Job: hold a shelf with three small air cylinders out from, and above, an upright plate on the furnace. One per machine, ten a year.

Datum is the plate's outer face at the lower of its two screws; measure outward and up. The plate's M3 screws come through at heights 0 and 10. The shelf's underside is at height 40 and spans 24 to 49 mm outward; its M3 screws come down at 29 and 40 mm, on the centre line. The cylinders' rods act at height 55, each with up to 25 N, and their reaction pulls away from the plate. The middle cylinder's 4 mm air hose drops through the shelf 45 mm out and 7.2 mm to one side, and must hang free. Two M3 cap screws hold that cylinder from below, 36.5 mm out and 7.2 mm to each side; their 5.5 mm heads bear on the shelf's underside and need room beside the arm.

The heads of the middle cylinder's screws set the thickness. Their near sides are 7.2 - 5.5 / 2 = 4.45 mm from the centre line, so an 8 mm arm clears them by 0.45 mm. The hose's near side is at 5.2 mm, which leaves 1.2 mm. The whole part is then one profile milled from 8 mm 6061 plate, with tapped holes in two edges.

The profile is a foot 19.5 mm high against the plate, a column 15 mm wide, and a head 25 mm long under the shelf. The head reaches 10 mm past the column, with a sloped underside to back the outer screw.

If all three rods jam, 75 N acts 40.5 mm above the column's root: 75 × 40.5 / (8 × 15² / 6) = 10 MPa. Stiffness is the reason for the size, not strength. The inner corners have 5.5 mm radii for the cutter.

The part in CadQuery (millimetres):

```python
"""Clamp arm. Outward is -x and up is +z; the brief's datum lies at x = -44, y = 0, z = 105."""

import cadquery as cq

PITCH = 0.5  # M3
FURNACE_Z = (121, 171)
HEAT_BREAK = (8, 3.2, 1.5)  # mica washers under the furnace: diameter, bore and thickness
RISER_Z = (93, FURNACE_Z[0] - HEAT_BREAK[2])
CYLINDER = (25, 21, 20)
CYLINDER_X = -68
CLAMP_PLATE_X = (-44, -38)
CLAMP_PLATE_Z = (88, RISER_Z[1])
CLAMP_ARM = 8
SHELF_Z = (145, 150)
CLAMP_ARM_SCREWS = [(0, 105), (0, 115)]
SHELF_SCREWS = [(CYLINDER_X - 16, 0), (CYLINDER_X - 5, 0)]


def thread(part, workplane, points, size, depth):
    """A blind tapped hole, drilled three pitches deeper."""
    return (
        part.copyWorkplane(workplane)
        .pushPoints(points)
        .cboreHole(size - PITCH, size, depth, depth + 3 * PITCH)
    )


def make_clamp_arm():
    root, tail = CLAMP_PLATE_X[0], CYLINDER_X - CYLINDER[0]
    part = (
        cq.Workplane("XZ")
        .polyline([
            (root, 100),
            (root, CLAMP_PLATE_Z[1]),
            (CYLINDER_X, CLAMP_PLATE_Z[1]),
            (CYLINDER_X, SHELF_Z[0]),
            (tail, SHELF_Z[0]),
            (tail, SHELF_Z[0] - 4),
            (tail + 10, SHELF_Z[0] - 14),
            (tail + 10, 100),
        ])
        .close()
        .extrude(CLAMP_ARM / 2, both=True)
    )
    for x, z in [(CYLINDER_X, CLAMP_PLATE_Z[1]), (tail + 10, SHELF_Z[0] - 14)]:
        part = part.edges("|Y").edges(cq.selectors.NearestToPointSelector((x, 0, z))).fillet(5.5)

    # Screws 8 long, less the plate between head and joint, plus two pitches
    arm_depth = 8 - (CLAMP_PLATE_X[1] - 3.3 - CLAMP_PLATE_X[0]) + 2 * PITCH
    shelf_depth = 8 - (SHELF_Z[1] - 3.2 - SHELF_Z[0]) + 2 * PITCH
    part = thread(part, cq.Workplane("YZ", origin=(root, 0, 0)), CLAMP_ARM_SCREWS, 3, arm_depth)
    part = thread(part, cq.Workplane("XY", origin=(0, 0, SHELF_Z[0])), SHELF_SCREWS, 3, shelf_depth)
    return part


result = make_clamp_arm()
```
